A 0.29 kg safety lidar stands in the front slot of a mobile robot and needs a mount that also shuts the opening left behind it in the body shell. With the lidar's axis and the robot's floor plate as datum, its 66 mm square base sits 45 mm up on four M4 threads (48 mm square, from below), and two 16 mm sockets at ±14 mm, 63 up, reach back to 46 behind the axis, where plugs with 20 mm rings screw on; the floor offers M4 threads at ±56. The shell's inner face is 37 behind the axis, and its opening is 104 wide from 74 to 85 up and 80 wide from there to 141. It runs on forward through the shell's ledge round the lidar, 74 to 77 up: 104 wide to 25 behind the axis, then 80 wide. A foam strip fills it round the base's front and sides, from 28 behind the axis forward. Expect driving shocks, dust and damp ammonia air, and a need for 20 a year.

I need a raised seat and an upright screen, and one folded blank gives both. It is 2 mm S235, powder coated against the damp.

The seat is a hat section 45 mm high, open at front and rear, so a key reaches the four lidar screws from below. Its feet spread to take the floor screws at ±56 mm.

From the seat's rear edge a wall rises to 143 mm. It stands 0.5 mm behind the shell's inner face, so the shell slides on without rubbing. Above the socket line it widens to 106 mm, which covers the opening by 1 mm a side at its widest part, 13 mm a side higher up and 2 mm at the top.

The sockets pass through this wall. One slot, 21 mm high on centres 28 mm apart, clears both and their plug rings. It ends 73.5 mm up, 0.5 mm below the shell's opening.

The wall alone would not shut the body. In front of it the ledge is open, 4.5 mm deep behind the lidar's base and up to 12.5 mm deep for 19 mm on each side of it. That is about 7 cm² where dust and ammonia would get in. So closed-cell EPDM foam is glued to the wall's front. A strip 64 x 5 mm and 6 mm thick, from 74 mm up, lies behind the base, which squeezes it to 4.5 mm. At each end of the strip stands a block 21 x 10 mm and 15 mm thick, from 69 mm up. It is 2 mm wider than its gap, so base and shell grip it from the sides, and the ledge's edge presses it to 12.5 mm. The foam round the base ends against these blocks. Only the 0.5 mm gap between wall and shell stays.

The model, in OpenSCAD:

```openscad
// Lidar bracket. Its upright wall closes the upright part of the notch that lets
// the shells pass over the lidar, and foam glued to the wall's front, which is not
// drawn here, closes the ledge behind and beside the lidar. The lidar's sockets
// reach through it, so their plugs stand free behind it.

$fn = 96;

SIDES = [1, -1];  // left, right; or front, rear
CLEAR_4 = 4.5;  // clearance hole for M4, ISO 273
WALL = 3;
SLOT_TOP = 218;
SLOT_BACK_X = 204;
SLOT_BACK_Y = 55;
STEEL = 3;
FLOOR_Z = 70;
FLOOR_TOP = FLOOR_Z + STEEL;
THICK_SHEET = 2;
LIDAR_X = 238;
LIDAR_Z = 118;
LIDAR_BASE = 66;
LIDAR_SCREW = 24;
LIDAR_FOOT_Y = 56;
LIDAR_LEAD_Z = 136;
LIDAR_SOCKET_Y = 14;
PLUG_RING = 20;

LIDAR_WALL_X = SLOT_BACK_X - WALL - 0.5;

t = THICK_SHEET;
height = LIDAR_Z - FLOOR_TOP;
wall = LIDAR_WALL_X - LIDAR_X;
wall_top = SLOT_TOP - 2 - FLOOR_TOP;
lead_z = LIDAR_LEAD_Z - FLOOR_TOP;
eps = 0.01;

// The direction to the left of a heading.
function across(angle) = [-sin(angle), cos(angle)];

// The heading of a path's k-th leg.
function heading(path, k) =
    let (d = path[k + 1] - path[k]) atan2(d.y, d.x);

// One face of a bent sheet: s is 1 for the left of its middle line, -1 for the right.
function face(path, t, s) = [
    for (k = [0 : len(path) - 1])
        let (
            a = heading(path, max(k - 1, 0)),
            b = heading(path, min(k, len(path) - 2)),
            turn = (b - a + 540) % 360 - 180,
            r = sign(turn) * 1.5 * t,
            centre = path[k] + r * (across(a) + across(b)) / (1 + across(a) * across(b)),
            steps = ceil(abs(turn) / 360 * $fn)
        )
        for (i = [0 : steps])
            centre + (s * t / 2 - r) * across(a + turn * i / max(steps, 1))
];

// The section of a bent sheet of thickness t about a middle line, with the inside radius t at each bend.
module bent(path, t) {
    left = face(path, t, 1);
    right = face(path, t, -1);
    polygon(concat(right, [for (i = [len(left) - 1 : -1 : 0]) left[i]]));
}

// A hat-shaped bracket across y, of this inside half width and this height over all.
module hat(half, height, foot, width, t) {
    side = [[foot, t / 2], [half + t / 2, t / 2], [half + t / 2, height - t / 2]];
    rotate([90, 0, 90])
        linear_extrude(width, center = true)
            bent(concat(side, [for (i = [2 : -1 : 0]) [-side[i].x, side[i].y]]), t);
}

// A hole down through a sheet whose top is at the origin.
module hole(d, t) {
    translate([0, 0, -t - eps])
        cylinder(d = d, h = t + 2 * eps);
}

difference() {
    union() {
        hat(LIDAR_BASE / 2 + 5, height, LIDAR_FOOT_Y + 9, LIDAR_BASE, t);

        rotate([90, 0, 0])
            linear_extrude(LIDAR_BASE, center = true)
                bent([[0, height - t / 2], [wall - t / 2, height - t / 2], [wall - t / 2, wall_top]], t);

        translate([wall - t, 2 - SLOT_BACK_Y, lead_z])
            cube([t, 2 * (SLOT_BACK_Y - 2), wall_top - lead_z]);
    }

    // opening for the lidar's sockets
    translate([wall - t - eps, 0, lead_z])
        rotate([90, 0, 90])
            linear_extrude(t + 2 * eps)
                hull()
                    for (s = SIDES)
                        translate([s * LIDAR_SOCKET_Y, 0])
                            circle(d = PLUG_RING + 1);

    // screws through the feet
    for (s = SIDES)
        translate([0, s * LIDAR_FOOT_Y, t])
            hole(CLEAR_4, t);

    // the lidar's screws
    for (a = SIDES, b = SIDES)
        translate([a * LIDAR_SCREW, b * LIDAR_SCREW, height])
            hole(CLEAR_4, t);
}
```
